Inside a pipe crawler's dry hull, this part holds two drive gearmotors, their bevel pinions' bearings and the inner ends of two axles. The datum is the axles' common line at the hull's centre plane, 19 mm above the floor. The motor shafts lie level with it, 17 mm to each side, and the motor faces 29 mm ahead, with Ø16 × 2 spigots and four M3 threads on a 26 mm circle; the pinion bearings (10 × 19 × 5) sit 19 to 24 mm ahead, the axle bearings (same size) 1 to 6 mm from the centre plane, and 16 mm is free between the pinions. The floor has M4 threads on the centre plane 14 and 24 mm ahead, and Ø4 dowels 24 mm ahead, 26 mm out; a cable tray lands 19 mm above datum, its M3 screws 24 mm ahead, 28 mm out. Stalls load a bearing with 480 N; 20 a year.

Gears mesh well only if motor, pinion and axle bearings keep their places, so I put all six seats in one block of 6061, milled, which suits 20 a year.

A wall 10 mm thick fills the space from pinion bearing to motor face. Each Ø19 bearing seat is 5 mm deep, and a Ø16.05 bore runs on through for the motor's spigot. From the wall a post 13 mm wide reaches back between the pinions, with 1.5 mm to spare on each side. It carries both axle bearings, in seats bored 18.99 mm for a light press. At 480 N the seat sees 480 / (19 × 5) = 5 MPa.

The post covers the inboard screw of each motor, so three screws hold it. Two M4 screws go down through the part, their heads seated 30 mm above the floor. Holes of Ø4.02 slip over the dowels, so the block returns to the same place after service.

CAD program (build123d, mm):

```python
"""Bulkhead. x points forward, y to the left and z up; the axles' common line lies at x = -102, z = 0, and the hull's centre plane at y = 0."""

import math
from types import SimpleNamespace as Sizes
from build123d import *

UP = (0, 0, 1)
DOWN = (0, 0, -1)
REAR = (-1, 0, 0)
LEFT = (0, 1, 0)
SIDES = (1, -1)
PITCH = {1.6: 0.35, 2: 0.4, 2.5: 0.45, 3: 0.5, 4: 0.7, 5: 0.8, 6: 1, 8: 1, 20: 1.5}  # M8 and M20 are fine threads
CLEARANCE = {1.6: 1.8, 2: 2.4, 2.5: 2.9, 3: 3.4, 4: 4.5, 5: 5.5}
LEAD_IN = 0.4
PRESS, BEARING_PRESS = 0.02, 0.01  # the dowel holes are so much over size, and the axle bearings' seats so much under
DOWEL_D = 4
DOWEL_L = 10


def polar(radius, degrees):
    return radius * math.cos(math.radians(degrees)), radius * math.sin(math.radians(degrees))


def both(points, axis=1):
    """The points and their mirror images across a centre plane."""
    return [tuple(v * side if i == axis else v for i, v in enumerate(p)) for side in SIDES for p in points]


AXLE_BEARING = Sizes(bore=10, race=12.9, outside=19, width=5)  # 6800, 840 N static
CARRIER_SHOULDER_D = 16.5
BEVEL_PINION = Sizes(teeth=16, mate=32, bore=6, back=17, collar=11.5, shoulder=19, end=24, flat=2.5)
MOTOR_FACE = 29
MOTOR_PILOT_H = 2
BRACKET_T = MOTOR_FACE - BEVEL_PINION.shoulder
LARGE_MOTOR = Sizes(d=32, gearhead=43, can_d=30, length=102, pilot=16, screw=3, screws=[polar(13, 90 * k) for k in range(4)], y=17, bearing=AXLE_BEARING)
WHEEL_PITCH = 102
BAY_FLOOR = -19
BULKHEAD_X, BULKHEAD_Y, BULKHEAD_TOP = -WHEEL_PITCH + MOTOR_FACE, LARGE_MOTOR.y + LARGE_MOTOR.d / 2, 19
POST_REAR, POST_Y, POST_TOP, POST_BEARING_Y = -114.5, 6.5, 13, 1
BULKHEAD_SCREWS, BULKHEAD_DOWELS = [(x, 0, 11) for x in (-88, -78)], both([(-78, 26, BAY_FLOOR)])
TRAY_T = 1.5
TRAY_SCREWS = both([(-78, 28, BULKHEAD_TOP + TRAY_T)])
COUNTERBORE_D = 7.5
BELOW = (Align.CENTER, Align.CENTER, Align.MAX)


def facing(point, out, x_dir=None):
    return Location(Plane(point, x_dir=x_dir, z_dir=out))


def block(x0, x1, y0, y1, z0, z1, mode=Mode.ADD):
    with Locations(((x0 + x1) / 2, (y0 + y1) / 2, (z0 + z1) / 2)):
        Box(abs(x1 - x0), abs(y1 - y0), abs(z1 - z0), mode=mode)


def drill(points, out, d, depth):
    with Locations(*[facing(p, out) for p in points]):
        Cylinder(d / 2, depth, align=BELOW, mode=Mode.SUBTRACT)


def tap(points, out, d, depth, drilled=None):
    """A thread, and its core hole beyond."""
    drill(points, out, d, depth)
    drill(points, out, d - PITCH[d], drilled or depth + 2 * PITCH[d])


def cone(points, out, d, depth):
    """A countersink or lead-in of 90 degrees, d across at its mouth."""
    with Locations(*[facing(p, out) for p in points]):
        Cone(d / 2 - depth, d / 2, depth, align=BELOW, mode=Mode.SUBTRACT)


def seat(points, out, d, depth):
    """A fitting bore with its lead-in."""
    drill(points, out, d, depth)
    cone(points, out, d + 2 * LEAD_IN, LEAD_IN)


def motor_screws(motor, side):
    """The face screws that are used; the bulkhead's post covers each large motor's fourth."""
    return [(u, side * v) for u, v in motor.screws[:3]] if motor is LARGE_MOTOR else motor.screws


def motor_holes(motor, x, y, out):
    """Pinion bearing, pilot and face screws of a gearmotor whose shaft points along out."""
    wall = facing((x, y, 0), out, UP) * Pos(0, 0, BRACKET_T)
    seat([wall.position], out, motor.bearing.outside, motor.bearing.width)
    drill([wall.position], out, motor.pilot + 0.05, BRACKET_T)
    if motor.pilot < motor.bearing.race:
        drill([wall.position], out, motor.bearing.outside - 2, BRACKET_T - MOTOR_PILOT_H)
    drill([(wall * Pos(*p)).position for p in motor_screws(motor, math.copysign(1, y))], out, CLEARANCE[motor.screw], BRACKET_T)


with BuildPart() as part:
    block(BULKHEAD_X - BRACKET_T, BULKHEAD_X, -BULKHEAD_Y, BULKHEAD_Y, BAY_FLOOR, BULKHEAD_TOP)
    block(POST_REAR, BULKHEAD_X, -POST_Y, POST_Y, BAY_FLOOR, POST_TOP)
    for side in SIDES:
        motor_holes(LARGE_MOTOR, BULKHEAD_X, side * LARGE_MOTOR.y, REAR)
        seat([(-WHEEL_PITCH, side * POST_Y, 0)], (0, side, 0), AXLE_BEARING.outside - BEARING_PRESS, POST_Y - POST_BEARING_Y)
    drill([(-WHEEL_PITCH, POST_Y, 0)], LEFT, CARRIER_SHOULDER_D, 2 * POST_Y)
    drill(BULKHEAD_SCREWS, UP, CLEARANCE[4], BULKHEAD_TOP - BAY_FLOOR)
    drill(BULKHEAD_SCREWS, DOWN, COUNTERBORE_D, BULKHEAD_TOP)
    drill(BULKHEAD_DOWELS, DOWN, DOWEL_D + PRESS, DOWEL_L / 2 + 1)
    tap([(x, y, BULKHEAD_TOP) for x, y, _ in TRAY_SCREWS], UP, 3, 7.3)

result = part.part
```
